A floor scrubber's squeegee has two wiping blades with suction between them. This is the leading one. It must let water in under its edge, while the trailing blade holds the water back.

- Holder: a groove curved in plan, 834.3 to 836.8 mm from its centre of curvature, which lies ahead on the machine's centreline. Its front wall has 1 degree of draft, so the groove narrows upward from its lower edge.
- The groove's roof is 55 mm above the floor and its lower edge 16 mm. It is clamped between 18 and 28 mm.
- The holder ends about 305 mm to each side; the blade must reach past it, up to 340 mm.
- Suction port: 21 mm bore.
- Trailing blade: at each end of the holder it stands 8.5 mm clear behind this one. The space between them is open there, from the floor up to the clamp at 18 mm.
- The blade drags over tiles and joints with grit and detergent, and lies over as it moves.
- It is a wear part: 1,000 a year for new machines, plus spares. It must be cheap.

A flat strip that bends into the groove is far cheaper than a curved moulding. I cut it from 3 mm natural rubber sheet on a steel-rule die. Natural rubber stays supple and resists wet grit; oily floors would shorten its life.

The clamped gap narrows upward from 2.5 to 2.3 mm, so 3 mm of rubber is squeezed by 0.5 to 0.7 mm and needs no holes. At 55 mm high it reaches the groove's roof, which sets its height. Some 16 mm hangs free to lie over. The tips reach 328 mm to each side, which makes the flat strip about 674 mm long.

Eight notches in the lower edge let the water in, each 5 mm wide and 8 mm high, about 73 mm apart. Together they open 320 mm², slightly less than the port's 346 mm². But the open ends between the blades add about 150 mm² each, which makes some 620 mm² in all. So the air is fastest in the port, not at the notches, and only about half of it comes through them. Smaller notches would not help: they would send more of the air to the ends. They end 8 mm below the holder, so the clamped part stays whole.

CAD program (OpenSCAD, mm):

```openscad
// Front blade, drawn as it stands bent in its groove; it is cut flat. The origin lies on the floor, 680 mm behind the centre of curvature, and +y points ahead.

$fn = 720;

FRONT_BLADE = [680, 836, 328];
BLADE_T = 3;
BLADE_H = 55;
// in the front blade, to let the water in: size, degrees apart, count
NOTCH = [5, 8];
NOTCH_STEP = 5;
NOTCHES = 8;
eps = 0.01;

function blade_angle(blade) = asin(blade[2] / blade[1]);

function notch_angles() = [for (k = [0 : NOTCHES - 1]) (k - (NOTCHES - 1) / 2) * NOTCH_STEP];

// Part of a ring, which reaches the angle to each side of a direction.
module ring_sector(inner, outer, angle, height, turn = 90) {
    rotate([0, 0, turn - angle])
        rotate_extrude(angle = 2 * angle)
            translate([inner, 0])
                square([outer - inner, height]);
}

module blade(arc) {
    r = arc[1];
    translate([0, arc[0], 0])
        ring_sector(r - BLADE_T / 2, r + BLADE_T / 2, blade_angle(arc), BLADE_H, 270);
}

module notch() {
    translate([-NOTCH[0] / 2, -2 * BLADE_T, -eps])
        cube([NOTCH[0], 4 * BLADE_T, NOTCH[1] + eps]);
}

difference() {
    blade(FRONT_BLADE);
    for (angle = notch_angles())
        translate([0, FRONT_BLADE[0], 0])
            rotate([0, 0, angle])
                translate([0, -FRONT_BLADE[1], 0])
                    notch();
}
```
